The rear wheel of a robotic mower is driven and steered, and drops when the tail is lifted so that a sensor can stop the blades. This part is its steering axis. Heights are above the ground, with the wheel loaded.

- Fork, aluminium: 16 mm bore from 112 to 128 mm, joined for good.
- Lip seal for a 20 mm shaft, 137 to 144 mm.
- Two 17 mm plain bushes, 151 to 163 and 173 to 185 mm. The tail's weight rests on the lower one's underside.
- Steering gear, acetal: 17.2 mm bore with flats 15.2 mm apart, 187 to 196 mm. It stays put while the pin falls 6 mm and then stops.
- A ring magnet, 17.1 mm bore and 3 mm high, rides at 203 mm.
- The wheel motor's lead passes through; its plug is 9.5 mm across. A split rubber bung then closes the bore round the 4 mm lead, from 120 to 130 mm.
- 3 N·m of steering; 140 N sideways at the ground.
- Water and grit below the seal. 20,000 a year.

The lead decides the inside: an 11 mm bore passes the 9.5 mm plug. That leaves a tube, so I check it in bending. At the fork's top, 140 N x 128 mm over a 16 mm tube gives 57 MPa, which 303 stainless carries without rusting under the seal.

It is turned from thick tube. The lower end is 16.04 mm, knurled and pressed into the fork. Above that, a 20 mm collar runs from 128 to 151 mm. Its top is the shoulder that carries the tail, and its side is the seal's track, long enough that the lip stays on it through the 6 mm drop.

The journal above is 16.96 mm, and slides as well as turns. Flats 15 mm apart run from 187 mm to the top, so the gear still drives the pin when it has fallen. They leave 2 mm of wall. A circlip groove at 202 mm, 6 mm above the gear, ends the drop, and the magnet sits on that clip.

The part in CadQuery (millimetres):

```python
"""Kingpin. Its lower end is knurled, and pressed into the fork; the tail's weight rests on its shoulder."""

import cadquery as cq

FORK_Z = (112, 128)
TOWER_Z = (137, 181, 185)
KINGPIN_D = 17
KINGPIN_BORE = 11
KINGPIN_SEAL = (20, 35, 7)
TAIL_DROP, KINGPIN_TOP = 6, 206.5  # when the tail is lifted, the kingpin falls through its bushes and its gear
KINGPIN_SHOULDER = TOWER_Z[0] + KINGPIN_SEAL[2] + 1 + TAIL_DROP
GEAR_Z = (188, 196)
CIRCLIP_Z = GEAR_Z[1] + TAIL_DROP
SIDES = (1, -1)

(crown, top), r, low, hole = FORK_Z, KINGPIN_D / 2 - 0.02, KINGPIN_SHOULDER, KINGPIN_BORE / 2

pin = (
    cq.Workplane("XZ")
    .polyline([
        (hole + 0.45, crown), (7.5, crown), (8.02, crown + 1), (8.02, top), (10, top), (10, low - 0.5), (9.5, low), (r, low),
        (r, CIRCLIP_Z), (8.1, CIRCLIP_Z), (8.1, CIRCLIP_Z + 1.1), (r, CIRCLIP_Z + 1.1),
        (r, KINGPIN_TOP - 0.5), (r - 0.5, KINGPIN_TOP), (hole, KINGPIN_TOP), (hole, crown + 0.45),
    ])
    .close()
    .revolve(360, (0, 0, 0), (0, 1, 0))
)

flats = (
    cq.Workplane("XY", origin=(0, 0, GEAR_Z[0] - 1))
    .pushPoints([(0, s * 8.75) for s in SIDES])
    .rect(18, 2.5)
    .extrude(KINGPIN_TOP + 1 - (GEAR_Z[0] - 1))
)

result = pin.cut(flats)
```
